This cover closes the left half of a travelling knife column against grease and hands; x is measured from the column's middle, y rearward and z up from the underside of its foot plate, which is 133 mm wide and reaches from y = −83 to 126.8. M4 threads hold it at z = 5, at y = −73 and −26 in the plate's side and x = −16 in its rear, a cap is screwed on at z = 1,521 at x = −58 and y = −62, 15 and 92, and a safety edge on the back has threads at x = −42 and z = 60, 370, 680 and 990, with its lead at z = 30. The arm's plates run through the open front out to x = −30 and the cable sleeve on them, where it passes the front flange, out to x = −32.8, cables enter by a 30 mm grommet at y = 96, z = 79, with a bracket's screws at y = 60 and 70, and 60 covers are needed a year.

It carries little but must be stiff over 1.5 m, so I fold 1.2 mm 304 into a channel round the foot plate. The front flange stops at x = −36, 6 mm clear of the arm's plates and 3.2 mm clear of their cable sleeve. The rear flange runs to x = −0.3, just short of the middle, where the other half begins.

A short flange at the top takes the cap's three tapping screws in 3.2 mm holes; the bracket's two holes are the same. The foot screws pass 4.5 mm holes.

The safety edge's threads are spread over 930 mm, and its rail and this sheet won't agree exactly. So the lowest hole is round and places the edge, and the three above are slots with 1.5 mm of play up and down. A 9 mm hole passes the lead. All holes are lasered in the flat before bending.

CAD program (FreeCAD, mm):

```python
"""Left column side."""

import math

import FreeCAD as App
import Part
from FreeCAD import Vector

CLEAR = {3: 3.4, 4: 4.5, 5: 5.5, 6: 6.6, 8: 9, 10: 10.5, 12: 13.5}  # clearance holes
PILOT = 3.2  # for 4.2 sheet-metal screws
THIN = 1.2
FEED_DRAG_Y = (202, 42)
COLUMN_HALF = 66.5
COLUMN_FRONT = -85
COLUMN_REAR = 128
COLUMN_H = 1521
SLOT_X = 36
FOOT_T = 10
FOOT_EDGE_Y, FOOT_REAR_X, COLUMN_LOOM = (-73, -26), 16, (96, 79)
EDGE_X = 42
EDGE_LEAD_Z = 30
EDGE_SCREW_Z = [60 + 310 * k for k in range(4)]
EDGE_SLOT = 1.5  # how far an edge's upper screws may stand above or below their places
CAP_SCREW_X, CAP_SCREW_Y = 58, (-62, 15, 92)
DRAG_SCREWS = (18, 28)  # the bracket's screws, from its front end at FEED_DRAG_Y[1]
Z = Vector(0, 0, 1)
FRAMES = {
    "x": (App.Rotation(Vector(1, 1, 1), 120), Vector(1, 0, 0)),
    "y": (App.Rotation(Vector(1, 0, 0), 90), Vector(0, 1, 0)),
    "z": (App.Rotation(), Z),
}


def outline(*corners):
    """A closed face through corners (u, v, radius)."""
    points, ends = [Vector(u, v, 0) for u, v, _ in corners], []
    for k, (_, _, radius) in enumerate(corners):
        here = points[k]
        if not radius:
            ends.append([here])
            continue
        back = (points[k - 1] - here).normalize()
        on = (points[(k + 1) % len(points)] - here).normalize()
        half = back.getAngle(on) / 2
        reach, bulge = radius / math.tan(half), radius / math.sin(half) - radius
        ends.append([here + back * reach, here + (back + on).normalize() * bulge, here + on * reach])
    edges = []
    for this, following in zip(ends, ends[1:] + ends[:1]):
        if len(this) == 3:
            edges.append(Part.Arc(*this).toShape())
        if (following[0] - this[-1]).Length > 1e-6:
            edges.append(Part.LineSegment(this[-1], following[0]).toShape())
    return Part.Face(Part.Wire(edges))


def slot(width, u, v0, v1):
    """A round-ended slot whose end centres span v0..v1."""
    r = width / 2
    a, b = Vector(u - r, v0, 0), Vector(u + r, v0, 0)
    c, d = Vector(u + r, v1, 0), Vector(u - r, v1, 0)
    return Part.Face(Part.Wire([
        Part.Arc(a, Vector(u, v0 - r, 0), b).toShape(),
        Part.LineSegment(b, c).toShape(),
        Part.Arc(c, Vector(u, v1 + r, 0), d).toShape(),
        Part.LineSegment(d, a).toShape(),
    ]))


def folded(t, *path):
    """The section of a sheet that lies to the left of a left-turning path, with a bend at each corner."""
    points, near, far = [Vector(u, v, 0) for u, v in path], [], []
    ways = [(b - a).normalize() for a, b in zip(points, points[1:])]
    for k, point in enumerate(points):
        before, after = ways[max(k - 1, 0)], ways[min(k, len(ways) - 1)]
        other = point + Z.cross(before + after) * (t / (1 + before.dot(after)))
        bend = 0 < k < len(points) - 1
        near.append((point.x, point.y, 2 * t if bend else 0))
        far.append((other.x, other.y, t if bend else 0))
    return outline(*near, *far[::-1])


def pad(face, axis, start, end):
    """Extrudes a face along x (drawn in y, z), y (drawn in x, z) or z (drawn in x, y)."""
    rotation, way = FRAMES[axis]
    face.Placement = App.Placement(way * start, rotation)
    return face.extrude(way * (end - start))


def holes(d, places, axis, start, end):
    rotation, way = FRAMES[axis]
    return [
        Part.makeCylinder(d / 2, end - start, rotation.multVec(Vector(u, v, 0)) + way * start, way)
        for u, v in places
    ]


outside = COLUMN_HALF + THIN
part = pad(folded(THIN, (SLOT_X, COLUMN_FRONT), (outside, COLUMN_FRONT), (outside, COLUMN_REAR), (0.3, COLUMN_REAR)), "z", 0, COLUMN_H - 2 * THIN)
top = pad(folded(THIN, (outside, COLUMN_H - 20), (outside, COLUMN_H), (50, COLUMN_H)), "y", COLUMN_FRONT + 4, COLUMN_REAR - 4)
part = part.fuse(top).removeSplitter()

cuts = holes(CLEAR[4], [(y, FOOT_T / 2) for y in FOOT_EDGE_Y], "x", COLUMN_HALF, outside)
cuts += holes(CLEAR[4], [(FOOT_REAR_X, FOOT_T / 2), (EDGE_X, EDGE_SCREW_Z[0])], "y", COLUMN_REAR - THIN, COLUMN_REAR)
cuts += [pad(slot(CLEAR[4], EDGE_X, z - EDGE_SLOT, z + EDGE_SLOT), "y", COLUMN_REAR - THIN, COLUMN_REAR) for z in EDGE_SCREW_Z[1:]]
cuts += holes(9, [(EDGE_X, EDGE_LEAD_Z)], "y", COLUMN_REAR - THIN, COLUMN_REAR)
cuts += holes(PILOT, [(CAP_SCREW_X, y) for y in CAP_SCREW_Y], "z", COLUMN_H - THIN, COLUMN_H)
cuts += holes(30, [COLUMN_LOOM], "x", COLUMN_HALF, outside)
cuts += holes(PILOT, [(FEED_DRAG_Y[1] + y, COLUMN_LOOM[1]) for y in DRAG_SCREWS], "x", COLUMN_HALF, outside)
part = part.cut(cuts).removeSplitter()

result = part.mirror(Vector(0, 0, 0), Vector(1, 0, 0))
Part.show(result)
```
